- Seals a round 7 mm encoder cable where it enters a motor's rear cup, to IP65 against coolant and oil mist.
- Datum: the cable's axis where it crosses the cup's flat pad. The cable stands square to the pad.
- The pad has a round-ended slot, 9 mm wide, reaching from 4.5 mm on one side of the axis to 17.5 mm on the other. The cable's plug passes through it, and it must then be covered and sealed.
- A metal clamp presses down from outside. Its pocket is 1.5 mm deep, 19 mm wide, and runs from 9.5 mm on the short side to 22.5 mm on the long side. Above the pocket is a 12.5 mm hole round the cable, and the clamp's top there is 3 mm above the pad.
- A 2.5 mm cable tie outside the clamp must stop the cable from slipping.
- Needed: 4,000 a year.

One piece has to seal two things, the cable and a slot much longer than the cable is wide. NBR stands the oil, and compression moulding gives the whole shape in one go.

The foot is 18 mm wide and 1.5 mm thick. It reaches from 9 mm behind the axis to 22 mm in front, covering the slot all round. Under it runs a bead 1.2 mm wide and 0.5 mm high, 6.5 mm from the slot's centreline, so it lands on metal beyond the slot's edge. The clamp presses foot and bead from 2 to 1.5 mm, a quarter, and most of that pressure falls on the bead.

The bore is 6.8 mm and grips the 7 mm cable. A 12.3 mm neck fits the clamp's hole with 0.1 mm a side. Above it the tube narrows to 10.5 mm and rises to 10.5 mm, which leaves a straight length for the tie to squeeze onto the cable.

The part in build123d (millimetres):

```python
"""Signal bush. As moulded: the clamp presses its bead flat, which is a quarter of foot and bead."""

from build123d import *

SIGNAL_D = 7
SIGNAL_SLOT = (22, 9)  # under the clamp; the cable's plug passes it, so the finished lead goes in and out
CLAMP_H = 3
CLAMP_WALL = 1.5
BUSH_D, BUSH_H = 10.5, 10.5
BUSH_FOOT_W, BUSH_FOOT_L = 18, 22  # the foot covers the slot
BEAD_W, BEAD_H, BEAD_R = 1.2, 0.5, 6.5  # a bead under the foot seals round the slot
WIRE_GRIP = 0.2


def outline(points, plane=Plane.XY):
    """A closed outline with its corner radii."""
    with BuildSketch(plane) as flat:
        Polygon(*[p[:2] for p in points], align=None)
        for radius in {p[2] for p in points if len(p) > 2}:
            corners = [Vector(p[:2]) for p in points if p[2:] == (radius,)]
            fillet([v for v in flat.vertices() if any((Vector(v) - c).length < 1e-4 for c in corners)], radius)
    return flat.sketch


def section(points):
    """The half section of a round piece."""
    return outline(points, Plane.XZ)


SLOT_MIDDLE = (SIGNAL_SLOT[0] - SIGNAL_SLOT[1]) / 2  # from the cable's axis toward the slot's long side, which is +x


def bush_foot(play=0):
    r = BUSH_FOOT_W / 2 + play
    with BuildSketch() as foot:
        Circle(r)
        add(outline([(0, -r), (BUSH_FOOT_L + play, -r, 2), (BUSH_FOOT_L + play, r, 2), (0, r)]))
    return foot.sketch


r, neck, bore = BUSH_D / 2, BUSH_D / 2 + 0.9, (SIGNAL_D - WIRE_GRIP) / 2
with BuildPart() as bush:
    extrude(bush_foot(), CLAMP_H - CLAMP_WALL, dir=(0, 0, 1))
    revolve(section([(0, 0), (neck, 0), (neck, CLAMP_H + 1), (r, CLAMP_H + 2), (r, BUSH_H, 0.6), (0, BUSH_H)]), Axis.Z)
    with BuildSketch():
        with Locations((SLOT_MIDDLE, 0)):
            SlotCenterToCenter(2 * SLOT_MIDDLE, 2 * BEAD_R + BEAD_W)
            SlotCenterToCenter(2 * SLOT_MIDDLE, 2 * BEAD_R - BEAD_W, mode=Mode.SUBTRACT)
    extrude(amount=-BEAD_H)
    Hole(bore)

result = bush.part
```
